The stage's two end-of-travel switches are inductive, rated for mild steel at 1.6 mm, and need a target that moves with the table.

Take the M2.5 thread in the table's side as datum: x along the travel toward the front, which is to the right as you face the mounting seat, y outward from the seat, z up. The seat is flat from x=−2.75 to 16.75, sunk 0.5 mm, open below, with a straight upper wall at z=3.5. The switches look upward from the frame. Their faces are at z=−11, centred at y=3.25, 4.5 mm in diameter. The rear switch must trip when its centre is at x=−2.5 and the front one when its centre is at x=16.5, and each must stay tripped for the last 1.1 mm of overrun. Each switch can be slid 1.5 mm either way along x to set its trip. Nothing may touch the frame, also at z=−11. Keep within y=8. There is no load beyond its own weight, and one screw should do. 300 a year.

Mild steel gives the switches their full range, and a bent angle needs no special tool at 300 a year. So it is 1 mm DC01, laser-cut, with one bend of 1 mm inside radius, then blackened.

Length sets the trip points: the foot runs from x=−2.5 to 16.5, 19 mm, so an edge reaches the middle of a switch face where it must trip. The switch's own trip point and the 0.2 mm of play round the screw shift this a little, and sliding the switch takes that up. In overrun the foot covers more of that face, not less.

The foot's underside is at z=−10.3. That leaves 0.7 mm of air, under half the sensing range, and clears the frame. It reaches 6 mm from the seat, half a millimetre beyond the switch face's outer edge.

The top edge bears on the seat's upper wall. This sets the gap and stops the piece turning, so a single M2.5 screw in a 2.9 mm hole holds it.

CAD program (CadQuery, mm):

```python
"""Dog. A steel angle whose foot passes over the limit switches; origin on its back, at the screw.

Drawn with X along the travel, Y up and Z outward from the seat: the brief's x, z and y.
The constants give places on the stage, with heights from the bench.
"""

import cadquery as cq

CLEARANCE = {2: 2.4, 2.5: 2.9, 3: 3.4, 4: 4.5}
TRAVEL = 15
TRIP = 0.5
MIDDLE = 3.5
BASE_THICK = 12
SWITCH_X = (-18, 17)  # middles of the sensing faces, which are level with the frame's top
DOG_X, DOG_Z, DOG_TOP = -11, 23, 26.5  # its screw; its top edge, which bears on its seat in the table
DOG_THICK, DOG_RADIUS, DOG_REACH = 1, 1, 6  # sheet, inside radius, foot
SENSING_GAP = 0.7  # under the dog's foot, of the switches' 1.6
TRAVEL_RANGE = (MIDDLE - TRAVEL / 2, MIDDLE + TRAVEL / 2)
DOG_SPAN = (SWITCH_X[0] - TRAVEL_RANGE[0] + TRIP, SWITCH_X[1] - TRAVEL_RANGE[1] - TRIP)  # a limit trips as the foot's edge reaches the middle of its face
DOG_FOOT = BASE_THICK + SENSING_GAP

top, foot = DOG_TOP - DOG_Z, DOG_FOOT - DOG_Z
section = [
    (foot, 0),
    (top, 0),
    (top, DOG_THICK),
    (foot + DOG_THICK, DOG_THICK),
    (foot + DOG_THICK, DOG_REACH),
    (foot, DOG_REACH),
]
dog = (
    cq.Workplane("YZ", origin=(DOG_SPAN[0] - DOG_X, 0, 0))
    .polyline(section)
    .close()
    .extrude(DOG_SPAN[1] - DOG_SPAN[0])
)
dog = dog.edges("|X").edges(cq.selectors.NearestToPointSelector((0, foot + DOG_THICK, DOG_THICK))).fillet(DOG_RADIUS)
dog = dog.edges("|X").edges(cq.selectors.NearestToPointSelector((0, foot, 0))).fillet(DOG_RADIUS + DOG_THICK)
dog = dog.cut(cq.Workplane("XY").circle(CLEARANCE[2.5] / 2).extrude(DOG_THICK))

result = dog
```
